A ball valve in a gas line has to be held steady above a flat deck while its lever is turned with up to 3 N m about the vertical axis. Taking the deck point under the valve's centre as datum, with x along the line, the valve is a block 30 mm long and 32 mm wide whose top lies 42.5 mm up; from it rise a plain collar, 22 mm across and 1 mm high, and an M22x1 neck for a clamping nut. The deck is 83 mm wide and takes M5 screws at x = -6, y = ±31.5, the pipe threads may leave the valve 0.9 mm either way along x, and 1,500 brackets a year go into indoor use.

The valve hangs best from its neck, since the nut there can clamp a sheet without touching the pressure-tight block. A hat of 1.5 mm 304 reaches over the block and down to the deck on both sides. It is laser-cut, bent and polished.

It is 44 mm high, so the underside of its top meets the block at 42.5 mm. The 22.5 mm hole centres on the collar, and because the collar is only 1 mm high, the nut bears on the sheet and not on the collar. The walls are 41 mm apart inside, 4.5 mm clear of the block on each side.

Each foot has a slot of 22 x 5.5 mm along the line. With the screws at x = -6 that still leaves 2.5 mm at the short end, more than the 0.9 mm needed. The lever's 3 N m puts about 48 N sideways on each screw, which are 63 mm apart.

The model, in OpenSCAD:

```openscad
// Valve bracket.

$fn = 96;

SHEET = 1.5;
BEND_R = 1.5;
CORNER_R = 2;
DECK_Z = 22.5;
AXIS_Z = 49;
BRACKET_L = 30;
BRACKET_W = 44;
BRACKET_SPAN = 80;
BRACKET_HOLE = 22.5;
SCREW_CLEAR = 5.5;
FOOT_SLOT_L = 22;
FOOT_SCREW_Y = 31.5;
VALVE_W = 32;

BRACKET_H = AXIS_Z + VALVE_W / 2 + SHEET - DECK_Z;
eps = 1;

// All that lies under one skin of the sheet, well past the feet and below them.
module under_skin(span, width, foot, top, top_r, foot_r) {
    offset(r = -foot_r) offset(delta = foot_r)
        offset(r = top_r) offset(delta = -top_r)
            union() {
                translate([-span, foot - span])
                    square([2 * span, span]);
                translate([-width / 2, foot - span / 2])
                    square([width, top - foot + span / 2]);
            }
}

// A hat section along X, its feet on z = 0.
module hat(length, span, width, height) {
    intersection() {
        rotate([90, 0, 90])
            linear_extrude(length + 2 * eps, center = true)
                difference() {
                    under_skin(span, width, SHEET, height, BEND_R + SHEET, BEND_R);
                    under_skin(span, width - 2 * SHEET, 0, height - SHEET, BEND_R, BEND_R + SHEET);
                }
        // Outline from above, with the rounded corners of the feet
        translate([0, 0, -eps])
            linear_extrude(height + 2 * eps)
                offset(r = CORNER_R)
                    square([length - 2 * CORNER_R, span - 2 * CORNER_R], center = true);
    }
}

module slot(length, width) {
    hull()
        for (x = [-1, 1])
            translate([x * (length - width) / 2, 0])
                circle(d = width);
}

difference() {
    hat(BRACKET_L, BRACKET_SPAN, BRACKET_W, BRACKET_H);
    translate([0, 0, -eps])
        linear_extrude(BRACKET_H + 2 * eps) {
            circle(d = BRACKET_HOLE);
            for (y = [-1, 1])
                translate([0, y * FOOT_SCREW_Y])
                    slot(FOOT_SLOT_L, SCREW_CLEAR);
        }
}
```
